A slope mower's front bumper sweeps back at each side in three turns of 22.5 degrees, so that the machine glances off trees. This is the last short piece on each side.

Requirements:
- Join the piece before it: square steel tube, 40 mm outside with a 3 mm wall, its end cut at 11.25 degrees. The joint must turn the line by 22.5 degrees.
- Offer a square end for a flat closing plate, 39 mm square.
- Take 2,300 N at the free end from any horizontal direction.
- Stay clear of the rubber track, whose top runs 49 mm below the bumper's centre line.
- Keep rain out of the finished bumper.
- Quantity: 600 a year.

Matching the neighbour's section lets the two mitres meet edge to edge and be welded all round, which also seals the bumper. So this is the same S235 tube, 40 × 40 × 3 mm, sawn at 11.25 degrees at one end and square at the other. Bending the sweep from one length would need a die for square tube.

The length is 40 mm along the centre line. The mitre leaves 36 mm on the short side, enough to keep the two welds apart.

Strength is no concern at this length. A sideways push of 2,300 N at the free end gives 2,300 × 40 / 4,660 = 20 MPa at the mitre. The tube's underside passes 29 mm above the track.

The model, in CadQuery:

```python
"""Bumper end."""

import math
import cadquery as cq

BUMPER, BUMPER_WALL = 40, 3
BUMPER_END = 40
ELBOW_TURN = 22.5


def side_view(x):
    """Workplane across x, with y to the right and z up."""
    return cq.Workplane("YZ", origin=(x, 0, 0))


w = BUMPER
h = BUMPER
wall = BUMPER_WALL
length = BUMPER_END
start = ELBOW_TURN / 2
end = 0

outside = side_view(-w).rect(w, h).extrude(length + 2 * w).edges("|X").fillet(2 * wall)
inside = (
    side_view(-w)
    .rect(w - 2 * wall, h - 2 * wall)
    .extrude(length + 2 * w)
    .edges("|X")
    .fillet(wall)
)

# Plan view between the two end cuts, wider than the tube
start_run = w * math.tan(math.radians(start))
end_run = w * math.tan(math.radians(end))
between_cuts = (
    cq.Workplane("XY")
    .polyline([
        (-start_run, -w),
        (length + end_run, -w),
        (length - end_run, w),
        (start_run, w),
    ])
    .close()
    .extrude(h, both=True)
)

result = outside.cut(inside).intersect(between_cuts)
```
